Drivers pull on this with a gloved hand, up to 500 N, to tighten a cargo strap.
- It sits on a steel rod of 8 mm diameter, between two steel plates whose inner faces are 92 mm apart. The second plate is put on after it, and the two keep it in place endways.
- It should not turn or rattle on the rod.
- The plates have round ends, 18.5 mm wide and centred on the rod. The grip should not stand out beyond them.
- At least 80 mm of its length must be usable.
- It lives outdoors on trailers, wet and dirty.
- 200,000 a year, at the lowest cost that does the job.

Nothing here needs a shape that changes along the length, so I make the grip as one extruded PP section and saw it off at 91.7 mm. That leaves 0.3 mm between the plates and needs no mould.

The outside is 16 mm, with six shallow lengthwise ridges that stand 0.3 mm proud for a wet glove. At 16.6 mm over the ridges it stays inside the 18.5 mm plate ends.

A solid sleeve on an 8 mm rod would have a 4 mm wall, which wastes plastic and cools slowly. Instead the wall is 2 mm, and six inner ribs, 1.5 mm thick, reach in to the rod. They end on a 7.8 mm circle, so they press on it and stop the rattle. The press is not a light one: with PP at about 1,300 MPa, the 0.1 mm of squeeze all round takes some 20 N per mm of rib, or 11 kN over six ribs 91.7 mm long. At a friction of 0.25 the grip would need nearly 3 kN to go on dry, and its 107 mm² section yields at about 3.2 kN. So it must be pressed on wet with soapy water, which at a friction of about 0.1 takes 1.1 kN. PP is cheap and shrugs off water and salt; its toughness in hard frost is to be tested. Sunlight makes plain PP brittle, so the grip must be extruded in black PP with 2 to 2.5% of fine carbon black.

CAD program (FreeCAD, mm):

```python
"""Grip."""

import FreeCAD as App
import Part
from FreeCAD import Vector

GAP = 0.3
GRIP_X = 46
ROD_D = 8
GRIP_D, GRIP_RIDGES, RIDGE_R = 16, 6, 0.6
GRIP_WALL, GRIP_RIB, GRIP_FIT = 2, 1.5, 0.2  # ribbed bore

length = 2 * (GRIP_X - GAP / 2)
base = Vector(0, 0, -length / 2)
angles = [(180 + 360 * i) / GRIP_RIDGES for i in range(GRIP_RIDGES)]

ridge = Part.makeCylinder(
    RIDGE_R, length, base + Vector((GRIP_D - RIDGE_R) / 2, 0, 0)
)
ridges = [ridge.rotated(Vector(0, 0, 0), Vector(0, 0, 1), a) for a in angles]

rib = Part.makeBox(
    2 * GRIP_WALL,
    GRIP_RIB,
    length,
    base + Vector((ROD_D + GRIP_WALL) / 2 - GRIP_WALL, -GRIP_RIB / 2, 0),
)
ribs = [rib.rotated(Vector(0, 0, 0), Vector(0, 0, 1), a) for a in angles]

grip = (
    Part.makeCylinder(GRIP_D / 2, length, base)
    .multiFuse(ridges)
    .cut(Part.makeCylinder(GRIP_D / 2 - GRIP_WALL, length, base))
    .multiFuse(ribs)
    .cut(Part.makeCylinder((ROD_D - GRIP_FIT) / 2, length, base))
    .removeSplitter()
)

result = grip
Part.show(result)
```
